Collects the neutral or earth wires of 20 circuits onto a copper bar. Origin at the middle of its seat on the bar; y along the bar, mm.

- Bar: flat, 12 wide at least, with M4 threads at y = -54.4, 0 and 54.4. Screws can be reached only from the front.
- Room along the bar: from y = -81 to 79.5, between a nut and a cable lug.
- Wires: 20, each 1.5 to 16 mm², stripped, entering from the side. Each needs its own clamp, worked from the front with a screwdriver.
- Current: as much as 250 A in all passes into the bar.
- Indoors; wires are changed now and then over the years.
- 3,000 a year.

Twenty wires and three fixings make 23 places in about 160 mm, so I set the pitch at 6.8 and the length at 158. The wire holes are 5.5, to take a 16 mm² core, and 1.3 of metal stays between them.

Free-cutting brass suits a part that is nearly all holes and threads. It is sawn from 10 × 12 bar, then drilled, counterbored and tapped on a milling machine in two settings. Each wire hole runs across the strip, 4.8 above the seat. An M4 clamp screw comes down into it through about 4.4 of thread, with 3 of wall on each side.

The three fixing holes are 4.5, with counterbores 7.5 wide and 5 deep. The screws go in from the front and their heads sit 0.5 below the surface, clear of the clamp screws beside them. Spread over the length, they press the strip onto the bar for the current.

The model, in build123d:

```python
"""Terminal strip."""

from build123d import *

STRIP_W, STRIP_H, STRIP_L, STRIP_PITCH, STRIP_TAP = 10, 12, 158, 6.8, 4
STRIP_HOLE, STRIP_SINK_D, STRIP_SINK = 4.5, 7.5, 5  # the fixing screws are sunk, to be reached from the front
STRIP_FIXINGS = [k * STRIP_PITCH for k in (-8, 0, 8)]
STRIP_WAYS = [k * STRIP_PITCH for k in range(-11, 12) if k % 8]
WIRE_HOLE = 5.5
WIRE_Z = 4.8
UP = (Align.CENTER, Align.CENTER, Align.MIN)

with BuildPart() as strip:
    Box(STRIP_W, STRIP_L, STRIP_H, align=UP)
    with Locations([(0, y, WIRE_Z) for y in STRIP_WAYS]):
        Cylinder(WIRE_HOLE / 2, STRIP_W, rotation=(0, 90, 0), mode=Mode.SUBTRACT)
        Cylinder(STRIP_TAP / 2, STRIP_H, align=UP, mode=Mode.SUBTRACT)
    with Locations([(0, y, STRIP_H) for y in STRIP_FIXINGS]):
        CounterBoreHole(STRIP_HOLE / 2, STRIP_SINK_D / 2, STRIP_SINK)

result = strip.part
```
